In a robot's forearm a servo motor tilts the wrist through a toothed belt. This part carries the belt at the motor's end.

- Belt: 3GT, 3 mm pitch, 474 long, 6 wide.
- The other pulley has 30 teeth and a flange on the cover's side only; its axis is 187.5 mm away.
- From the motor's mounting face: shaft shoulder at 5, shaft end at 20, belt from 12.8 to 18.8, inside of the cover at 28.
- Shaft 11 mm, with a 4 × 4 × 12 key and no thread in its end.
- Belt pull up to 37 N, when the motor's brake closes; 5,600 rpm.
- Dry room, with some belt dust.
- It must come off for a motor change.
- Yearly need: 300.

Belt length settles the tooth count: (474 − 2 × 187.5) × 2 / 3 − 30 = 36 teeth. At 37 N the load is small and low inertia is welcome, so the pulley is 6061-T6, turned from bar, with milled grooves.

The toothed face is 7 wide, from 12.3 to 19.3, half a millimetre more than the belt on each side. There is one flange, on the motor's side. The other pulley guides the belt's opposite edge, so the belt is held both ways and can still be slipped on from the open end.

The grooves are milled from that open end too, by a flat 1.9 mm end mill that stands parallel to the bore. Its side leaves their round bottoms and its end finishes them square against the flange, 7 deep, which is 7 / 1.9 = 3.7 times its diameter.

A 24 mm hub reaches down to the shaft's shoulder, which sets the belt's line without measuring. With no thread in the shaft's end, an M4 set screw through the hub bears on the key and keeps the pulley in place. The keyway is broached through.

The model, in FreeCAD:

```python
"""J5 motor pulley."""

import math
import FreeCAD as App
import Part
from FreeCAD import Vector

BELT_PITCH = 3
MOTOR_PULLEY_TEETH = 36
PITCH_LINE, GROOVE_DEPTH, GROOVE_WIDTH, PULLEY_RIM = 0.38, 1.25, 1.9, 2  # 3GT
PULLEY_TIP = round(MOTOR_PULLEY_TEETH * BELT_PITCH / math.tau - PITCH_LINE, 2)
MOTOR_PULLEY_FACE = (12.3, 19.3)
MOTOR_PULLEY_HUB_R = 12
MOTOR_PULLEY_SCREW = 8.2
BORE_R = 5.5
CHAMFER = 0.3
MOTOR_PULLEY = [
    (BORE_R + CHAMFER, 5),
    (MOTOR_PULLEY_HUB_R - CHAMFER, 5),
    (MOTOR_PULLEY_HUB_R, 5 + CHAMFER),
    (MOTOR_PULLEY_HUB_R, 11.3),
    (PULLEY_TIP + PULLEY_RIM, 11.3),
    (PULLEY_TIP + PULLEY_RIM, MOTOR_PULLEY_FACE[0]),
    (PULLEY_TIP, MOTOR_PULLEY_FACE[0]),
    (PULLEY_TIP, MOTOR_PULLEY_FACE[1]),
    (BORE_R + CHAMFER, MOTOR_PULLEY_FACE[1]),
    (BORE_R, MOTOR_PULLEY_FACE[1] - CHAMFER),
    (BORE_R, 5 + CHAMFER),
]

shaft = 11  # diameter
key = 4  # DIN 6885: width


def key_height():
    """From the shaft's axis to the top of the keyway in a hub (DIN 6885)."""
    return shaft / 2 + key / 2 - 0.2


def cut_grooves(body, teeth, face):
    root = PULLEY_TIP - GROOVE_DEPTH
    half = GROOVE_WIDTH / 2
    z = face[0]
    a, b = Vector(root + half, half, z), Vector(root + half, -half, z)
    c, d = Vector(root + 6, -half, z), Vector(root + 6, half, z)
    wire = Part.Wire([
        Part.Arc(a, Vector(root, 0, z), b).toShape(),
        Part.LineSegment(b, c).toShape(),
        Part.LineSegment(c, d).toShape(),
        Part.LineSegment(d, a).toShape(),
    ])
    groove = Part.Face(wire).extrude(Vector(0, 0, face[1] - face[0]))
    grooves = [groove.rotated(Vector(0, 0, 0), Vector(0, 0, 1), 360 * k / teeth) for k in range(teeth)]
    return body.cut(grooves).removeSplitter()


points = [Vector(x, 0, z) for x, z in MOTOR_PULLEY]
profile = Part.Face(Part.makePolygon(points + points[:1]))
pulley = profile.revolve(Vector(0, 0, 0), Vector(0, 0, 1), 360)
pulley = cut_grooves(pulley, MOTOR_PULLEY_TEETH, MOTOR_PULLEY_FACE)

keyway = Part.makeBox(key_height(), key, MOTOR_PULLEY_FACE[1] - 5 + 2, Vector(0, -key / 2, 5 - 1))
pulley = pulley.cut(keyway)

screw = Part.makeCylinder(4 / 2, MOTOR_PULLEY_HUB_R + 1, Vector(0, 0, MOTOR_PULLEY_SCREW), Vector(1, 0, 0))
pulley = pulley.cut(screw)

result = pulley
Part.show(result)
```
